One finger, pushing left with 3 to 10 N, must free the closing lever of a drive tray, and the part that does it must also hold the lever against a 30 N pull and snap in by itself as the lever shuts. It rocks up to 10° on a 2 mm pin; from that axis the lever's lip has its left end 1.2 mm left and its front face 7.9 forward, with a ramp behind, and a coil spring of 2.6 mm bore pushes forward with 12 to 16 N, 5 left and 0.5 forward. The housing has a pad whose left face, 6.2 left, is the rest stop and whose front is 13.5 forward and back 10.6 forward, its rear left corner bevelled 1.1 x 2.1, a post 2.5 back and from 6.7 left outward as the other stop, and a chamber 12.7 high in a body of 16.8, its floor 1.7 above the body's underside; along that floor run two light fibres, 2.9 and 4.6 left, which need the room up to 3.3 above the underside; 200,000 a year, UL 94 V-0, 500 cycles.

The spring's 12 N acts at 5 mm. I put the thumb rib 14.3 mm from the pin, at the pad's left edge and proud of its front, so the finger starts at 12 x 5 / 14.3 = 4.2 N and ends near 6 N.

The hook is 8.3 mm from the pin, so 10° moves it 1.4 mm. It overlaps the lip by 1.0 and clears it by 0.4 when released. Its shoulder is square, and the lip bears about 0.7 mm left of the axis, so a pull on the lever turns the catch further shut. 30 N on 1.0 x 2.4 mm is 12.5 MPa.

That suits PC-ABS V0, moulded in a simple two-plate tool parted through the hook. A 1.3 mm wall links rib and tail, resting on the pad at one end of the swing and on the post at the other. A haunch thickens the neck behind the rib. A 2.4 mm peg centres the spring.

The part in FreeCAD (millimetres):

```python
"""Catch. The pin's axis stands at x = -27.5, y = -8.8; left is -X, forward is -Y, and z = 0 is the housing's underside."""

import FreeCAD as App
import Part
from FreeCAD import Vector
from math import cos, radians, sin, tan

HEIGHT = 16.8  # the housing's height
MID = HEIGHT / 2
WALL_DRAFT = 1
PLAY = 0.3
FACE_TRIM = 0.5  # the thumb rib stays this far within the housing's height, above and below, to pass the edges of the tray's bay
PIN_BORE = 2.2
LEVER_X0 = -28.7
LIP_Y = -16.7
THUMB_X, THUMB_Y, THUMB_R = (-35.5, -33.7), (-23.7, -22.45), 0.7
CATCH_PIVOT, CATCH_SWING = (-27.5, -8.8), 10
CATCH_PLATE, CATCH_HUB_R, CATCH_KNEE_Y, CATCH_TAIL_X = 2.4, 2.2, -16, -35.9
HOOK_BITE, HOOK_GAP, HOOK_RAMP, HOOK_LAND = 1, 0.4, 1.5, 0.4
HOOK_X, HOOK_Y = LEVER_X0 + HOOK_BITE, LIP_Y - HOOK_GAP
HAUNCH = 0.9
SPRING_X, SPRING_LENGTH, SPRING_PEG, SPRING_PEG_LENGTH = -32.5, 9.3, 2.4, 2
SPRING_SEAT_Y = -SPRING_LENGTH  # the spring's other end bears on a fixed wall at y = 0
PAD_X0 = THUMB_X[1]
RIB = 1.3
PARTITION_Y = -14.1
POST_Y = -6.3
CHAMBER_Z0 = 1.7
CHAMBER_Z1 = 14.4
PIPE_ROOM_Z = 3.3
UP = Vector(0, 0, 1)


def inset(z):
    """How far the draft brings a wall in at height z."""
    return abs(z - MID) * tan(radians(WALL_DRAFT))


def facet(corners):
    """A flat face with these corners."""
    return Part.Face(Part.makePolygon(corners + corners[:1]))


def section(points, z):
    """The outline at height z of a drafted wall, its corners kept sharp; points run counterclockwise."""
    points = [Vector(u, v, z) for u, v in points]
    corners = []
    for before, point, after in zip(points[-1:] + points[:-1], points, points[1:] + points[:1]):
        a, b = (point - before).normalize(), (after - point).normalize()
        corners.append(point + (b - a) * (inset(z) / a.cross(b).z))
    return corners


def parted(points, z0, z1):
    """An outline on the mould's parting level, drawn down and up with draft."""
    bottom, middle, top = [section(points, z) for z in (z0, MID, z1)]
    faces = [facet(bottom), facet(top)]
    for lower, upper in ((bottom, middle), (middle, top)):
        for i in range(len(points)):
            faces.append(facet([lower[i - 1], lower[i], upper[i], upper[i - 1]]))
    return Part.makeSolid(Part.makeShell(faces))


x, y = CATCH_PIVOT
tail_y = y + (POST_Y - y - (x - CATCH_TAIL_X) * sin(radians(CATCH_SWING))) / cos(radians(CATCH_SWING))  # the tail stops on the housing's post
thumb_y, hook_front, neck_x = sum(THUMB_Y) / 2, HOOK_Y - HOOK_LAND - HOOK_RAMP, LEVER_X0 - 0.4

# the thumb rib's two front corners are round, about these centres
left = Vector(THUMB_X[0] + THUMB_R, THUMB_Y[0] + THUMB_R, 0)
right = Vector(THUMB_X[1] - THUMB_R, THUMB_Y[0] + THUMB_R, 0)


def thumb_section(z):
    """The ends of the thumb rib's sides and arcs at height z, counterclockwise from the left arc."""
    d = inset(z)
    x0, x1 = THUMB_X[0] + d, THUMB_X[1] - d
    y0, y1 = THUMB_Y[0] + d, THUMB_Y[1] - d
    return [
        Vector(x0, left.y, z), Vector(left.x, y0, z),
        Vector(right.x, y0, z), Vector(x1, right.y, z),
        Vector(x1, y1, z), Vector(x0, y1, z),
    ]


faces = []
middle = thumb_section(MID)
for z in (FACE_TRIM, HEIGHT - FACE_TRIM):
    end = thumb_section(z)
    radius = THUMB_R - inset(z)
    faces.append(Part.Face(Part.Wire([
        Part.makeCircle(radius, left + UP * z, UP, 180, 270),
        Part.makeLine(end[1], end[2]),
        Part.makeCircle(radius, right + UP * z, UP, 270, 360),
        Part.makeLine(end[3], end[4]),
        Part.makeLine(end[4], end[5]),
        Part.makeLine(end[5], end[0]),
    ])))
    for i, j in ((1, 2), (3, 4), (4, 5), (5, 0)):
        faces.append(facet([end[i], end[j], middle[j], middle[i]]))
    for i, centre in ((0, left), (2, right)):
        faces.append(Part.makeLine(end[i], middle[i]).revolve(centre, UP, 90))
catch = Part.makeSolid(Part.makeShell(faces))

# at rest it lies against the pad
wall_y = THUMB_Y[1] - 0.4  # the wall starts inside the thumb rib, behind the round corners
wall = [
    (PAD_X0, wall_y), (PAD_X0, CATCH_KNEE_Y), (CATCH_TAIL_X + RIB, tail_y),
    (CATCH_TAIL_X, tail_y), (PAD_X0 - RIB, CATCH_KNEE_Y), (PAD_X0 - RIB, wall_y),
]
catch = catch.fuse(parted(wall, CHAMBER_Z0 + PLAY, CHAMBER_Z1 - PLAY))

haunch = [
    (PAD_X0 - RIB / 2, thumb_y), (PAD_X0 + HAUNCH, hook_front),
    (PAD_X0 - RIB / 2, PARTITION_Y),
]
catch = catch.fuse(parted(haunch, PIPE_ROOM_Z + PLAY, CHAMBER_Z1 - PLAY))

# the hook has a ramp in front and a square shoulder behind
plate = [
    (PAD_X0 - RIB / 2, hook_front), (HOOK_X - HOOK_RAMP, hook_front),
    (HOOK_X, HOOK_Y - HOOK_LAND), (HOOK_X, HOOK_Y), (neck_x, HOOK_Y), (neck_x, PARTITION_Y),
    (x + 1.5, y - 1.5), (x, SPRING_SEAT_Y), (CATCH_TAIL_X + RIB / 2, SPRING_SEAT_Y),
]
plate = facet([Vector(u, v, MID - CATCH_PLATE / 2) for u, v in plate]).extrude(UP * CATCH_PLATE)
catch = catch.fuse(plate)

hub_z0, hub_z1 = PIPE_ROOM_Z, CHAMBER_Z1 - PLAY
hub = Part.makeCone(CATCH_HUB_R - inset(hub_z0), CATCH_HUB_R, MID - hub_z0, Vector(x, y, hub_z0))
hub = hub.fuse(Part.makeCone(CATCH_HUB_R, CATCH_HUB_R - inset(hub_z1), hub_z1 - MID, Vector(x, y, MID)))
catch = catch.fuse(hub)
catch = catch.cut(Part.makeCylinder(PIN_BORE / 2, HEIGHT, Vector(x, y, 0)))

peg = Part.makeCylinder(SPRING_PEG / 2, SPRING_PEG_LENGTH, Vector(SPRING_X, SPRING_SEAT_Y, MID), Vector(0, 1, 0))
result = catch.fuse(peg).removeSplitter()
Part.show(result)
```
